Inside a busway tap-off box, a moulded-case breaker with a base of 152 x 105 mm has to stand firmly above a 1.5 mm steel floor that may not be pierced, and must be replaceable from above. Its toggle pivot is 35.5 above its base and has to lie 49.5 above the floor's top face, in line with the switch linkage; four M4 screws on a 114 x 35 pattern about the breaker's centre reach 9.1 below the base. Switching pushes the toggle lengthwise with up to 100 N, 72 above its pivot; the nearest parts on the floor are 79 from the breaker's centre along it and 75 across, the box stays dry indoors, and 2,000 are needed a year.

The pivot heights fix the stand at 49.5 - 35.5 = 14 mm. An inverted channel of 2.5 mm DC01 gives that height with two bends, and its two long edges are the feet that are welded to the unpierced floor. The blank is laser-cut, and the box is powder coated after welding.

The screw tips end 14 - 9.1 = 4.9 mm above the floor. Four 5.4 mm holes take M4 clinch nuts, pressed in from below before the pan is welded down, since a press can't get under it afterwards. With fixed nuts, the breaker's screws come out from above with a screwdriver.

Switching tips the breaker with 100 x (72 + 35.5) = 10.8 N m. Across the 114 mm between screw rows that is 94 N, or 47 N a screw.

At 140 x 90 the channel stays within the breaker's outline and leaves 13 mm from each screw's centre to the channel's end.

The model, in CadQuery:

```python
"""Breaker pan."""

import cadquery as cq

STRAP = 2.5
CLINCH = {4: (5.4, 7.9, 2), 6: (8.7, 11, 4)}  # shank, body, height
POLE_PITCH = 35
BREAKER_SCREWS = [(x, y * POLE_PITCH / 2) for x in (-57, 57) for y in (-1, 1)]
PAN_L, PAN_W, PAN_H = 140, 90, 14


# the inside radius of the bends is one thickness
inside = (
    cq.Workplane("XY")
    .box(PAN_L, PAN_W - 2 * STRAP, PAN_H - STRAP, centered=(True, True, False))
    .edges("|X and >Z")
    .fillet(STRAP)
)
pan = (
    cq.Workplane("XY")
    .box(PAN_L, PAN_W, PAN_H, centered=(True, True, False))
    .edges("|X and >Z")
    .fillet(2 * STRAP)
    .cut(inside)
    .faces(">Z")
    .workplane(origin=(0, 0, PAN_H))
    .pushPoints(BREAKER_SCREWS)
    .hole(CLINCH[4][0])
)

result = pan
```
